Three lithium cells hang in an open-bottomed holder under a model car's circuit board. Something has to keep them up in their bays when the car bounces, and it must not wear through their sleeves.

Datum: the middle of the pack, on the car's metal floor. The cells are 18.4 mm in diameter and 65 long, lie across the car at a pitch of 19.3, and weigh 45 g each. Their undersides are 5 mm above the floor. Four hexagonal posts, 5.4 mm over the corners, pass through at 32 mm to each side and 34.75 ahead and behind. A servo bracket starts 40.75 mm ahead. Take a knock of 10 g.

The builder lays it in by hand before the board goes on. 2,000 a year.

A soft spring over the whole area suits this better than clips: a sheet of EVA foam, which also keeps the cells off the metal floor. Foam this thin is cut by a steel-rule die, outline and holes in one stroke.

The gap is 5 mm and the pad 6, so closing the board squeezes it by 1 mm, or 17 %. That keeps a steady push on the cells. A 10 g knock on 135 g adds about 13 N, spread along three cells.

The pad measures 83 x 81 mm. It reaches past the ends of the cells and round all four posts, whose 5.5 mm holes hold it in place without glue. It ends just short of the servo bracket. It is symmetrical both ways, so it cannot be laid in wrongly, and its corners are rounded at 5 mm.

The model, in OpenSCAD:

```openscad
// Cell pad. z = 0 is the car's floor and the car faces -y; y = 0 is on the front axle, so the middle of the pack lies at y = 79.25.

$fn = 96;

eps = 0.01;

SIDES = [1, -1];
DECK_HOLES = [for (side = SIDES, y = [44.5, 114]) [side * 32, y]];
FOAM_HOLE = 5.5;
CELLS_Y = 79.25;
PAD_WIDE = 83;
PAD_LONG = 81;
PAD_THICK = 6;
PAD_CORNER = 5;

module outline() {
    translate([0, CELLS_Y])
        offset(r = PAD_CORNER)
            offset(delta = -PAD_CORNER)
                square([PAD_WIDE, PAD_LONG], center = true);
}

difference() {
    linear_extrude(PAD_THICK)
        outline();
    for (hole = DECK_HOLES)
        translate([hole[0], hole[1], -eps])
            cylinder(d = FOAM_HOLE, h = PAD_THICK + 2 * eps);
}
```
